The robot's portrait screen sits behind a routed opening in a painted plastic shell. We want a dark, glossy surround that hides the cut edge and frames the picture.

Sizes run up the sloping front face from its lower rim, and sideways from the centreline. The shell's opening is 310 x 516, centred 382 up. The picture is 258 x 476 on the same centre, with a black mask round it of 326 x 534. The screen's glass lies 6 behind the shell's outer face. A black deck edge crosses the face 660 up, and the surround should run up to it. The shell's top edge is rounded, so its face is flat only up to 646. Two oval sensor openings start 201 either side, 124 up.

The shell is 4 mm thick and can be drilled. The surround must come off for repainting or replacement. Shoppers will touch it and wipe it clean. 60 a year.

For a flat, glossy black piece I take 3 mm cast acrylic, laser-cut, which leaves clean edges without a tool.

The opening is 304 x 508. It covers the shell's cut edge by 3 at the sides and 4 above and below, and leaves 23 and 16 of black mask round the picture. Its edge is bevelled on the router at 30 degrees, 2.5 deep, which cuts the step down to the glass from 9 to 6.5. A 0.5 mm land is left at the back.

Outside, it tapers from 396 wide at the bottom to 366 at the deck, and runs from 73 to 660 up. Its top 14 stand clear of the shell's rounded edge, by 5 at the deck, and give a little under a finger. The lower corners have a 92 mm radius, which keeps about 11 mm to the sensor openings where square corners would leave 4.

It has to come off, so eight M4 screws hold it: three up each side and two below. The 4.5 mm holes leave play.

CAD program (FreeCAD, mm):

```python
"""Bezel."""

import math
import FreeCAD as App
import Part
from FreeCAD import Vector

SIDES = (1, -1)
CLEAR = {3: 3.4, 4: 4.5, 5: 5.5, 6: 6.6, 8: 9}  # clearance holes, by thread


def tan(degrees):
    return math.tan(math.radians(degrees))


SCREEN_AT = 382
GLASS_W, GLASS_H = 304, 508  # the bezel's opening
BEZEL_FROM, BEZEL_TO, BEZEL_LOW_W, BEZEL_TOP_W, BEZEL_R, BEZEL_T = 73, 660, 396, 366, 92, 3
BEZEL_BEVEL, BEZEL_SLOPE, GLASS_R = 2.5, 30, 4  # depth and angle of the bevel round the opening
BEZEL_SCREWS = [(side * x, at) for x, at in ((108, 85), (181, 178), (176, 408), (171, 638)) for side in SIDES]


def upright_edges(shape):
    return [e for e in shape.Edges if len(e.Vertexes) == 2 and e.BoundBox.ZLength > BEZEL_T / 2]


def prism(points, direction):
    return Part.Face(Part.makePolygon(points + points[:1])).extrude(direction)


bezel = prism([
    Vector(-BEZEL_LOW_W / 2, BEZEL_FROM, 0),
    Vector(BEZEL_LOW_W / 2, BEZEL_FROM, 0),
    Vector(BEZEL_TOP_W / 2, BEZEL_TO, 0),
    Vector(-BEZEL_TOP_W / 2, BEZEL_TO, 0),
], Vector(0, 0, BEZEL_T))
bezel = bezel.makeFillet(BEZEL_R, [e for e in upright_edges(bezel) if e.CenterOfMass.y < BEZEL_FROM + 1])
bezel = bezel.makeFillet(3, [e for e in upright_edges(bezel) if e.CenterOfMass.y > BEZEL_TO - 1])

opening = Part.makeBox(GLASS_W, GLASS_H, BEZEL_T, Vector(-GLASS_W / 2, SCREEN_AT - GLASS_H / 2, 0))
opening = opening.makeFillet(GLASS_R, upright_edges(opening))
bezel = bezel.cut(opening)

# the bevel: two tapered bars across the opening, and a quarter cone in each corner
run = BEZEL_BEVEL / tan(BEZEL_SLOPE)
low = BEZEL_T - BEZEL_BEVEL
half_w, half_h = GLASS_W / 2, GLASS_H / 2
corner_x, corner_y = half_w - GLASS_R, half_h - GLASS_R

bezel = bezel.cut(prism([
    Vector(-half_w, SCREEN_AT - corner_y, low),
    Vector(half_w, SCREEN_AT - corner_y, low),
    Vector(half_w + run, SCREEN_AT - corner_y, BEZEL_T),
    Vector(-half_w - run, SCREEN_AT - corner_y, BEZEL_T),
], Vector(0, 2 * corner_y, 0)))
bezel = bezel.cut(prism([
    Vector(-corner_x, SCREEN_AT - half_h, low),
    Vector(-corner_x, SCREEN_AT + half_h, low),
    Vector(-corner_x, SCREEN_AT + half_h + run, BEZEL_T),
    Vector(-corner_x, SCREEN_AT - half_h - run, BEZEL_T),
], Vector(2 * corner_x, 0, 0)))
for turn, x, y in ((0, 1, 1), (90, -1, 1), (180, -1, -1), (270, 1, -1)):
    centre = Vector(x * corner_x, SCREEN_AT + y * corner_y, low)
    cone = Part.makeCone(GLASS_R, GLASS_R + run, BEZEL_BEVEL, centre, Vector(0, 0, 1), 90)
    cone.rotate(centre, Vector(0, 0, 1), turn)
    bezel = bezel.cut(cone)

for x, y in BEZEL_SCREWS:
    bezel = bezel.cut(Part.makeCylinder(CLEAR[4] / 2, BEZEL_T + 2, Vector(x, y, -1)))

result = bezel.removeSplitter()
Part.show(result)
```
